A wing panel slides onto a fixed spar and must be locked there by one screw, worked from above. Design the piece inside the wing that takes this screw. Datum: the spar's centre, Y forward and Z up.
- Spar: box tube 32 mm wide (Y) and 30 mm high, with a 6.6 mm hole straight down through its middle. It slides through the piece at each assembly.
- Screw: M6 x 45 cap head. The upper skin has an 18 mm hole above it.
- Inner faces of the skins: about Z 27 and Z -28 at the spar, closing toward the rear. Both can be glued to.
- Stringers limit the length to Y 33 and Y -34.
- Spanwise pull when the wing is handled: 300 N.
- Two per aircraft, 60 aircraft a year.

The screw needs a seat above the spar and a thread below it, joined by something that holds both skins. A short rib round the spar does this in one piece. It is cut by laser from 12 mm 6061-T6, then drilled and tapped in a jig. The thickness leaves 3 mm of metal on each side of an M6 thread.

The rib runs 32 mm either way from the spar's centre, between the stringers. Its window has 0.2 mm of play on each side, so the spar slides but the holes still line up. In 12 mm plate the laser's error and the taper of its cut can use up that play, so each window is tried on a length of spar, and filed where it binds, before the rib is glued in.

A notch 18 mm wide drops from the top edge to Z 20 and lets the head sit below the skin. From there the screw passes a 4.8 mm cheek and the spar, and grips nearly 10 mm of thread in the lower cheek. The spar is thus held at both walls. The 300 N reaches the skins through more than 1,000 mm² of glue, at under 0.3 MPa.

CAD program (FreeCAD, mm):

```python
"""Lock rib, drawn flat: X runs forward from its rear end, Y up from the wing's chord line, Z along the span. The spar's centre is at X 32, Y 10."""

import math

import FreeCAD as App
import Part
from FreeCAD import Vector

SKIN = 1.0
BOND = 0.2
SKIN_BOND = 0.14
EDGE = 1.6  # half the thickness of a trailing edge
CLEAR = {3: 3.4, 4: 4.5, 5: 5.5, 6: 6.6, 8: 9}
WING_LE, WING_TE = 128, -502
THICKNESS, CAMBER = 0.14, 0.02
REAR_SPAR = (-304, 10, 32, 30)
LOCK_SEAT = 20
BOOM_RIB = 12
REAR_END, FRONT_END = REAR_SPAR[0] - 32, REAR_SPAR[0] + 32


def section(side, inset=0.0, count=120):
    """One side of the section as points (y, height), from nose to trailing edge, inset below the surface."""
    chord = WING_LE - WING_TE

    def point(angle):
        u = (1 - math.cos(angle)) / 2
        half = 5 * THICKNESS * (0.2969 * math.sin(angle / 2) - 0.126 * u - 0.3516 * u**2 + 0.2843 * u**3 - 0.1036 * u**4)
        mean = CAMBER * (1 - ((u - 0.4) / (0.4 if u < 0.4 else 0.6)) ** 2)
        return WING_LE - u * chord, (half + side * mean) * chord + EDGE * u

    points = []
    for k in range(count):
        (y, z), (y0, z0), (y1, z1) = (point(k * math.pi / count + step) for step in (0, -0.001, 0.001))
        depth = inset / math.hypot(y1 - y0, z1 - z0)
        points.append((y - depth * (z1 - z0), z + depth * (y1 - y0) if k else 0))
    return points[: count - count // 12] + [(WING_TE + inset, EDGE - inset)]


SECTIONS = {side: section(side, SKIN + SKIN_BOND) for side in (-1, 1)}


def limit(s, side):
    """The rib's edge under one skin, at s from its rear end."""
    y = REAR_END + s
    points = SECTIONS[side]
    for (y0, z0), (y1, z1) in zip(points, points[1:]):
        if y1 <= y <= y0 and y1 < y0:
            return side * (z0 + (z1 - z0) * (y - y0) / (y1 - y0))
    return 0


def spline(points):
    curve = Part.BSplineCurve()
    curve.interpolate(Points=points, Parameters=[float(k) for k in range(len(points))])
    return curve.toShape()


def box_hole(spar, play=BOND, radius=0.4):
    """A rounded rectangular hole through the rib."""
    x, y, width, height = spar
    width, height = width + 2 * play, height + 2 * play
    box = Part.makeBox(width, height, BOOM_RIB, Vector(x - width / 2, y - height / 2, -BOOM_RIB / 2))
    return box.makeFillet(radius, [e for e in box.Edges if e.BoundBox.ZLength > BOOM_RIB / 2])


def lock_holes():
    """A lock screw passes one cheek of the rib and the spar, and is tapped into the other cheek."""
    start, way = Vector(REAR_SPAR[0] - REAR_END, REAR_SPAR[1] + LOCK_SEAT, 0), Vector(0, -1, 0)
    return [
        Part.makeCylinder(CLEAR[6] / 2, 8, start, way),
        Part.makeCylinder(6 / 2, 2 * LOCK_SEAT + 11, start, way),  # tapped, drawn at its major diameter
    ]


length = FRONT_END - REAR_END
stations = [length * (k / 24 - 0.12 * math.sin(k * math.pi / 12)) for k in range(25)]
lower = [Vector(s, limit(s, -1), 0) for s in stations]
upper = [Vector(s, limit(s, 1), 0) for s in reversed(stations)]
outline = Part.Face(
    Part.Wire([spline(lower), Part.makeLine(lower[-1], upper[0]), spline(upper), Part.makeLine(upper[-1], lower[0])])
)

# even about its own XY plane
piece = outline.extrude(Vector(0, 0, BOOM_RIB / 2)).fuse(outline.extrude(Vector(0, 0, -BOOM_RIB / 2))).removeSplitter()

seat = box_hole((REAR_SPAR[0] - REAR_END, *REAR_SPAR[1:]))
lock_notch = box_hole((REAR_SPAR[0] - REAR_END, REAR_SPAR[1] + LOCK_SEAT + 15, 18, 30), 0, 2)

result = piece.cut(seat).cut(lock_notch)
for hole in lock_holes():
    result = result.cut(hole)

Part.show(result)
```
